- Keeps dirt and fingers off the steering gears under a truck's deck.
- Datum: the steering axis and the deck's underside; x to the rear, y sideways.
- Gear: 276 mm over its teeth, 24 to 42 below the deck.
- Two pinions, 60 over their teeth, at (0, 162) and (108, -120), reaching 41 below.
- The drive unit turns under the gear and sweeps a radius of 139 with one side; its other side reaches only 75 from the axis.
- The guard must come off downward over that unit.
- A bulkhead closes the space at x = 155; a front plate stands at x = -161. In the middle, between y = ±178, that plate ends 129 below the deck, and the deck's own edge lies at x = -150.
- The deck has M5 threads at x = -60 and 80, y = ±210, and cable holes of 36 at (-105, ±215) that must stay open.
- Only its own weight loads it. 300 a year.

This is a light tray, so 2 mm DC01 sheet is enough, laser cut and folded.

Its floor hangs 8 under the pinions. A hole of 284 in the floor leaves 3 outside the circle that the drive unit sweeps, and lets the tray drop away over it. But the unit fills only one side of the hole. On the other up to 67 stay open, and through them fingers can reach the gear's teeth and their meshes with the pinions from below. A fixed floor can't close that side, as the unit turns through it, so the tray guards the gears only together with a plate that turns with them. The truck has none yet: as drawn, the tray doesn't keep fingers off, and it isn't to be made before the gear has its plate. The gear's designer is asked for it, and for the threads that hold it under the gear: 4 thick and 296 across, with a cut-out that clears the drive unit by 2. It goes on after the pinions, which it overlaps, and before the drive unit, whose wheel of 230 doesn't pass the cut-out. It laps the hole's edge by 6, and the floor hangs low enough for it to run 3 above the floor and 1 below the pinions. The side walls stand at ±197, which puts their inner faces 3 from the steering pinion's teeth and their outer faces just at the edge of the cable holes.

The front wall goes up to the level of the deck's underside and stands 1 in front of the deck's edge, a slit too narrow for fingers. There is no rear wall: the tray ends 1 short of the bulkhead, which closes it. On each side an ear 170 long folds outward against the deck for two screws. It starts 12 behind the cable hole. Beside the ears, the walls stop 5 below the deck.

The part in CadQuery (millimetres):

```python
"""Gear guard. A tray under both pinions; it comes off downward, over the gearbox.
Drawn where it sits in the truck: the steering axis is at x = 200, the deck's underside at z = 305."""

import cadquery as cq

SIDES = (-1, 1)
CLEAR = {3: 3.4, 4: 4.5, 5: 5.5, 6: 6.6, 8: 9, 10: 11, 12: 13.5}  # clearance holes
BULKHEAD_X = 355
DECK_Z = 305
STEER_X = 200
GEAR_GUARD, GEAR_GUARD_Z, GEAR_GUARD_BORE = (47, BULKHEAD_X - 1, 197), 254, 284  # front, rear, half width
GEAR_GUARD_SCREWS = [(x, s * 210) for x in (140, 280) for s in SIDES]
SHEET_T = 2


def outline(*corners):
    """A flat outline through corners; a third number rounds that corner."""
    points = [c[:2] for c in corners]
    sketch = cq.Sketch().polygon([*points, points[0]])
    for x, y, *radius in corners:
        if radius:
            sketch = sketch.vertices(cq.selectors.NearestToPointSelector((x, y, 0))).fillet(radius[0]).reset()
    return sketch


def both_sides(corners):
    """The corners, then their mirror images on the way back."""
    return [*corners, *[(-x, *rest) for x, *rest in corners[::-1]]]


(front, rear, y), low, t = GEAR_GUARD, GEAR_GUARD_Z, SHEET_T
(x0, _), *_, (x1, ear) = GEAR_GUARD_SCREWS
top = DECK_Z - 2.5 * t

tray = (
    cq.Workplane("YZ", origin=(front + 2.5 * t, 0, 0))
    .placeSketch(outline(
        *both_sides([(y, top), (y, low, 2 * t)]),
        *both_sides([(t - y, top), (t - y, low + t, t)]),
    ))
    .extrude(rear - front - 2.5 * t)
)
ears = (
    cq.Workplane("YZ", origin=(x0 - 15, 0, 0))
    .placeSketch(outline(
        *both_sides([(ear + 10, DECK_Z - t), (y, DECK_Z - t, t), (y, low, 2 * t)]),
        *both_sides([(-ear - 10, DECK_Z), (t - y, DECK_Z, 2 * t), (t - y, low + t, t)]),
    ))
    .extrude(x1 - x0 + 30)
)
front_wall = (
    cq.Workplane("XZ")
    .placeSketch(outline(
        (rear, low), (front, low, 2 * t), (front, DECK_Z),
        (front + t, DECK_Z), (front + t, low + t, t), (rear, low + t),
    ))
    .extrude(y - 2.5 * t, both=True)
)

guard = (
    tray.union(ears)
    .union(front_wall)
    .copyWorkplane(cq.Workplane("XY", origin=(0, 0, DECK_Z)))
    .pushPoints([(STEER_X, 0)])
    .hole(GEAR_GUARD_BORE)  # a plate of 296, still to be added under the gear, must turn with it and cover what the drive unit leaves open
    .pushPoints(GEAR_GUARD_SCREWS)
    .hole(CLEAR[5])
)

result = guard
```
